Your ring joins a robot's shaft housing to the floor of a vacuum chamber. Datum: the housing's top face, on the axis, sizes in mm.

Below: bore 72; blind M6 on an 84 circle from 0°, every 60°; a 6 mm dowel at radius 59, 15°, standing 10 proud; an O-ring of bore 95, cord 3, in the housing's face. A seal cartridge ends 4.2 below the face, and air lifts it with 210 N. A 50 mm shaft turns through the middle.

Above: the chamber floor, 25 to 30 up, flat to 140, with a 62 bore. Vented M8 bolts come from inside on a 90 circle from 30°, every 60°, and two vented 6 mm dowels on that circle at 15° and 165°. Air presses the joint with 1 kN.

Both joints must be tight at 0.00001 Pa, with no trapped air. The ring comes off upward on a bench. Sixty a year.

Two tight faces and two round fits make this a turned part, in 6061-T6. It is 135 mm across and 27 mm high between its joint faces, 35 mm with pilot and spigot. The M8 holes must be blind, because the lower O-ring runs under them; 17 mm of thread, run-out and drill point take 22.8 mm and leave 4.2 mm.

A 61.96 mm pilot centres the chamber. The chamber's O-ring, 108 × 3.5 mm, lies outside the bolts in a groove 2.6 mm deep, a squeeze of 26%. Its inner wall backs it, since the air pushes inward.

A 4 mm spigot reaches down to within 0.2 mm of the cartridge and holds it against the air. The 53 mm bore clears the shaft by 1.5 mm.

The M6 heads sink into 7 mm counterbores. The chamber floor covers these, so a slot 4 mm wide and 1 mm deep vents each to the bore. The M6 bolts must be hollow, with a 1.5 mm bore, or they trap air in the blind holes below. The lower dowel's hole is blind as well.

CAD program (FreeCAD, mm):

```python
"""Flange ring."""

import math
import FreeCAD as App
import Part
from FreeCAD import Vector

PITCH = {3: 0.5, 4: 0.7, 5: 0.8, 6: 1.0, 8: 1.25}
TAP_DRILL = {3: 2.5, 4: 3.3, 5: 4.2, 6: 5.0, 8: 6.8}
CLEAR = {3: 3.4, 4: 4.5, 5: 5.5, 6: 6.6, 8: 9.0}
TAP_RUN_OUT = 3  # pitches drilled past a blind thread
DRILL_POINT = 118
PILOT_PLAY, SPIGOT_PLAY = 0.04, 0.1  # off the chamber pilot's diameter; off the lower spigot's
LEAD_IN, EDGE = 0.5, 0.3
BOX_H = 250
RING_D, BEARING_RING_H, SEAL_RING_H, FLANGE_RING_H = 135, 24, 32, 27
SEAL_RING_Z = BOX_H + BEARING_RING_H
FLANGE_RING_Z = SEAL_RING_Z + SEAL_RING_H
MOUNT_PCD, MOUNT_START, MOUNT_TAP = 90, 30, 17  # six blind M8 for vented bolts from inside the chamber
CHAMBER_RING, CHAMBER_GROOVE = (108, 3.5), (4.5, 2.6)  # O-ring bore and cord; groove width and depth
CHAMBER_PILOT_D, CHAMBER_PILOT_H = 62, 4  # centres the base in the chamber's floor
CHAMBER_DOWEL, CHAMBER_DOWEL_ANGLES = (6, 8), (15, 165)  # holes for the chamber's two vented dowels: the base fits one way only
SPIGOT_H = 4
NECK_D = 53
FLANGE_PCD = 84
STACK_PCD = 118
STACK_BORE_D = 11
STACK_BORE_H = 7
VENT_W = 4
VENT_DEPTH = 1
RING_DOWEL_ANGLE, RING_DOWEL, PLATE_DOWEL_SEAT = 15, (6, 24), 6
RING_DOWEL_Z = [BOX_H - PLATE_DOWEL_SEAT + k * RING_DOWEL[1] for k in range(3)]  # the feet of three dowels that stand end to end; the last one enters this ring
FLANGE_DOWEL_SEAT = RING_DOWEL_Z[-1] + RING_DOWEL[1] - FLANGE_RING_Z + 1
HOUSING_BORE = 72


def polar(r, angle):
    return r * math.cos(math.radians(angle)), r * math.sin(math.radians(angle))


def bolt_circle(pcd, count, start=0):
    return [polar(pcd / 2, start + k * 360 / count) for k in range(count)]


def contour(corners):
    """The (radius, z) points of a turned outline. A corner is (diameter, z) or (diameter, z, chamfer)."""
    plain = [(c[0] / 2, c[1]) for c in corners]
    points = []
    for k, (corner, here) in enumerate(zip(corners, plain)):
        if len(corner) == 2:
            points.append(here)
            continue
        for other in (plain[k - 1], plain[(k + 1) % len(plain)]):
            share = corner[2] / math.dist(here, other)
            points.append(tuple(a + (b - a) * share for a, b in zip(here, other)))
    return points


def half_section(corners):
    """The face that a turned piece is revolved from."""
    points = [Vector(r, 0, z) for r, z in contour(corners)]
    return Part.Face(Part.makePolygon(points + points[:1]))


def turned(corners):
    solid = half_section(corners).revolve(Vector(0, 0, 0), Vector(0, 0, 1), 360)
    if solid.Volume < 0:
        solid.reverse()
    return solid


def point_length(d):
    return d / 2 / math.tan(math.radians(DRILL_POINT / 2))


def drilled_depth(size, depth):
    return depth + TAP_RUN_OUT * PITCH[size]


def blind_hole(d, depth, core, core_depth):
    """A tapped or reamed hole of diameter d, over a deeper core hole that ends in the drill's point."""
    return turned([(0, 0), (d, 0), (d, -depth), (core, -depth), (core, -core_depth), (0, -core_depth - point_length(core))])


def tapped_hole(size, depth):
    return blind_hole(size, depth, TAP_DRILL[size], drilled_depth(size, depth))


def dowel_hole(d, depth):
    """On the mill the reamer stops 1 short of the drill's full diameter."""
    return blind_hole(d, depth, round(d - 0.2, 1), depth + 1)


RING_DOWEL_AT = polar(STACK_PCD / 2, RING_DOWEL_ANGLE)
SPIGOT_D = HOUSING_BORE - SPIGOT_PLAY
PILOT_TOP = FLANGE_RING_H + CHAMBER_PILOT_H
FLANGE_RING_OUTSIDE = [(SPIGOT_D, -SPIGOT_H, LEAD_IN), (SPIGOT_D, 0), (RING_D, 0, EDGE), (RING_D, FLANGE_RING_H, EDGE),
                       (CHAMBER_PILOT_D - PILOT_PLAY, FLANGE_RING_H), (CHAMBER_PILOT_D - PILOT_PLAY, PILOT_TOP, 1)]
FLANGE_RING_INSIDE = [(NECK_D, PILOT_TOP, LEAD_IN), (NECK_D, -SPIGOT_H, LEAD_IN)]
CHAMBER_DOWELS = [polar(MOUNT_PCD / 2, a) for a in CHAMBER_DOWEL_ANGLES]


def face_groove(o_ring, groove, z):
    """The O-ring lies against the groove's inner wall, toward which the air presses a vacuum seal."""
    bore, (width, depth) = o_ring[0], groove
    return turned([(bore, z), (bore, z - depth), (bore + 2 * width, z - depth), (bore + 2 * width, z)])


flange = turned(FLANGE_RING_OUTSIDE + FLANGE_RING_INSIDE)
flange = flange.cut(face_groove(CHAMBER_RING, CHAMBER_GROOVE, FLANGE_RING_H))

for x, y in bolt_circle(MOUNT_PCD, 6, MOUNT_START):
    flange = flange.cut(tapped_hole(8, MOUNT_TAP).translated(Vector(x, y, FLANGE_RING_H)))

for x, y in CHAMBER_DOWELS:
    flange = flange.cut(dowel_hole(*CHAMBER_DOWEL).translated(Vector(x, y, FLANGE_RING_H)))

for x, y in bolt_circle(FLANGE_PCD, 6):
    flange = flange.cut(Part.makeCylinder(CLEAR[6] / 2, FLANGE_RING_H, Vector(x, y, 0)))
    flange = flange.cut(Part.makeCylinder(STACK_BORE_D / 2, STACK_BORE_H, Vector(x, y, FLANGE_RING_H - STACK_BORE_H)))

# each vent runs from the neck into a bolt's counterbore
vent_start = (NECK_D - VENT_W) / 2
vent = Part.makeBox(FLANGE_PCD / 2 - vent_start, VENT_W, VENT_DEPTH + CHAMBER_PILOT_H,
                    Vector(vent_start, -VENT_W / 2, FLANGE_RING_H - VENT_DEPTH))
for k in range(6):
    flange = flange.cut(vent.rotated(Vector(0, 0, 0), Vector(0, 0, 1), k * 60))

ring_dowel_hole = dowel_hole(RING_DOWEL[0], FLANGE_DOWEL_SEAT).rotated(Vector(0, 0, 0), Vector(1, 0, 0), 180)
flange = flange.cut(ring_dowel_hole.translated(Vector(*RING_DOWEL_AT, 0)))

result = flange.removeSplitter()
Part.show(result)
```
